Three valves choose between wash liquids, and one pump draws from whichever is open. Design the junction between them.

It stands on a steel shelf. With the datum at its middle on the shelf's top, M3 screws come up through the shelf at −6/−6 and 6/6 mm (x/y). All four tubes run level at 12 mm above the shelf: from the valves at the left, the rear and the right, and to the pump at the front. Each is pushed onto a steel nipple, 3.5 mm across, that seats 6 mm deep in your part and has a bore of 2.5 mm.

Stay within 30 mm square and 30 mm high, so that the tubes can bend. The old liquid left inside should stay well under the smallest dose, 0.4 mL. Flow is up to 0.6 L/min at the pump's light suction. The liquids are salty buffers and water. One per instrument, 400 a year.

Four level tubes at right angles need only two crossing bores, so the collector is a plain block of 24 x 24 x 20 mm, milled from acrylic. The steel nipples bond into it, and buffer doesn't attack it.

Each side has a seat 3.6 mm across and 6.5 deep with a lead-in, then a 2.5 mm bore that runs 1 mm past the middle. The bores match the nipples, so there is no wide chamber where old liquid can stay. Between the seats they hold about 0.1 mL: two lengths of 11 mm at 4.9 mm², less the crossing.

The two M3 threads enter from below, on a diagonal, and lie between the bores as seen from above. At least 2.7 mm of acrylic stays between a thread and a nipple's seat, whatever the drilling depth. All four seats are alike, and the block fits just as well turned by 180 degrees.

The model, in OpenSCAD:

```openscad
// Collector. Two cross bores join the three selector valves to the pump.

$fn = 96;
eps = 0.01;

THREAD_D = 3;
PITCH = 0.5;
TAP_DEPTH = 8;  // blind holes
LEAD_IN = 0.4;
DISPENSE_Z = 73;
NIPPLE_D = 3.5;
NIPPLE_BORE = 2.5;
NIPPLE_SEAT = 6;
NIPPLE_PLAY = 0.1;
SHELF_TOP = 61;
PORT_UP = DISPENSE_Z - SHELF_TOP;
COLLECTOR = [24, 20];
COLLECTOR_HOLES = 12;
CORNER_R = 2;

size = COLLECTOR[0];
height = COLLECTOR[1];

// A thread, and the core hole that runs on under it.
module blind_thread(d) {
    translate([0, 0, -eps]) {
        cylinder(d = d, h = TAP_DEPTH + eps);
        cylinder(d = d - PITCH, h = TAP_DEPTH + 2 * PITCH + eps);
    }
}

// Bore that takes a piece, with a lead-in; it goes down from z = 0.
module seat(d, depth, lead_in = LEAD_IN) {
    translate([0, 0, -depth])
        cylinder(d = d, h = depth + eps);
    translate([0, 0, -lead_in - eps])
        cylinder(r1 = d / 2 - eps, r2 = d / 2 + lead_in + eps, h = lead_in + 2 * eps);
}

difference() {
    linear_extrude(height)
        offset(r = CORNER_R)
            square(size - 2 * CORNER_R, center = true);

    translate([0, 0, PORT_UP]) {
        for (a = [0 : 90 : 270])
            rotate([0, 90, a])
                translate([0, 0, size / 2])
                    seat(NIPPLE_D + NIPPLE_PLAY, NIPPLE_SEAT + 0.5);
        for (a = [0, 90])
            rotate([0, 90, a])
                cylinder(d = NIPPLE_BORE, h = size + 2, center = true);
    }

    for (i = [-1, 1])
        translate([i * COLLECTOR_HOLES / 2, i * COLLECTOR_HOLES / 2, 0])
            blind_thread(THREAD_D);
}
```
